A camping lantern needs a shade that softens the light of a lamp in a clear bowl, shrugs off knocks and keeps water out of itself. It is held by a ring whose underside is the datum: the ring's ledge is 1.5 mm thick with a bore radius of 36.9 mm, the space above it has a radius of 39.5 mm, and the ring's foot is 40.1 mm in radius outside. The lamp cover closes that space 3.2 mm above the datum; its bowl, 28.8 mm in radius, hangs to 13.5 mm below, and a rib of 35.3 mm radius reaches 1 mm below. The shade must also push ring and cover apart so that the ring's catch stays engaged, and may hang no more than 55 mm below the datum. Quantity: 200,000 a year.

Soft, translucent and springy at once points to silicone. I press it 1.4 mm thick in white, as the lower half of a sphere with a radius of 40 mm, flush with the ring's foot. It ends 42.5 mm below the ring, which leaves over 27 mm beneath the bowl for the light to spread.

The neck has a groove that takes the ledge. Above it a flange, 0.8 mm thick, reaches 1.3 mm over the ledge. The neck's bore clears the cover's rib by 0.1 mm, so a squeeze cannot draw the flange inward and off.

A solid bead filling the space up to the cover would be stiff to compress. Instead a thin lip leans outward from the flange and stands 0.4 mm too high. The cover bends it down, which seals the joint and gives the spring force. All these edges strip off the mould's core because the rubber stretches.

The model, in FreeCAD:

```python
"""Dome. Its origin is the centre of its sphere."""

import math

import FreeCAD as App
import Part
from FreeCAD import Vector

WALL = 1.8
BASE_Z = 51.5
COVER_TOP_Z = -4
COVER_Z = COVER_TOP_Z - WALL
RING_H = 9
TAB_R = 38.2
DOME_R, DOME_T = 40, 1.4
DOME_FLANGE_T, LIP_BEND = 0.8, 0.4  # above its flange the dome (50 Shore A) has a thin lip, which the cover bends down
LEDGE_R = 36.9
LEDGE_T = 1.5

ring, cover = BASE_Z - RING_H - DOME_R, BASE_Z + COVER_Z - DOME_R
neck, rim, ledge = LEDGE_R - 0.1, TAB_R, ring + LEDGE_T
root, tip = ledge + DOME_FLANGE_T, cover + LIP_BEND


def polar(radius, degrees):
    angle = math.radians(degrees)
    return Vector(radius * math.cos(angle), 0, radius * math.sin(angle))


inner_r = DOME_R - DOME_T
bottom, inner_bottom = Vector(0, 0, -DOME_R), Vector(0, 0, -inner_r)
outer = Part.Arc(bottom, polar(DOME_R, -45), polar(DOME_R, 1)).toShape()
edge = Part.makePolygon(
    [polar(DOME_R, 1)]
    + [
        Vector(x, 0, z)
        for x, z in [
            (DOME_R - 0.5, ring - 0.7), (rim, ring - 0.6), (rim - 0.3, ring), (neck, ring), (neck, ledge), (rim, ledge), (rim, root),  # flange
            (neck - 0.5, root), (neck + 0.2, tip - 0.3), (neck - 0.2, tip),  # the lip seals on the cover and springs the bayonet
            (neck - DOME_T, root - 0.1), (neck - DOME_T, ring - 1.4), (rim - 0.2, ring - 2.1),
        ]
    ]
    + [polar(inner_r, -1)]
)
inner = Part.Arc(polar(inner_r, -1), polar(inner_r, -45), inner_bottom).toShape()
axis = Part.LineSegment(inner_bottom, bottom).toShape()

profile = Part.Face(Part.Wire([outer] + edge.Edges + [inner, axis]))
result = profile.revolve(Vector(0, 0, 0), Vector(0, 0, 1), 360)
Part.show(result)
```
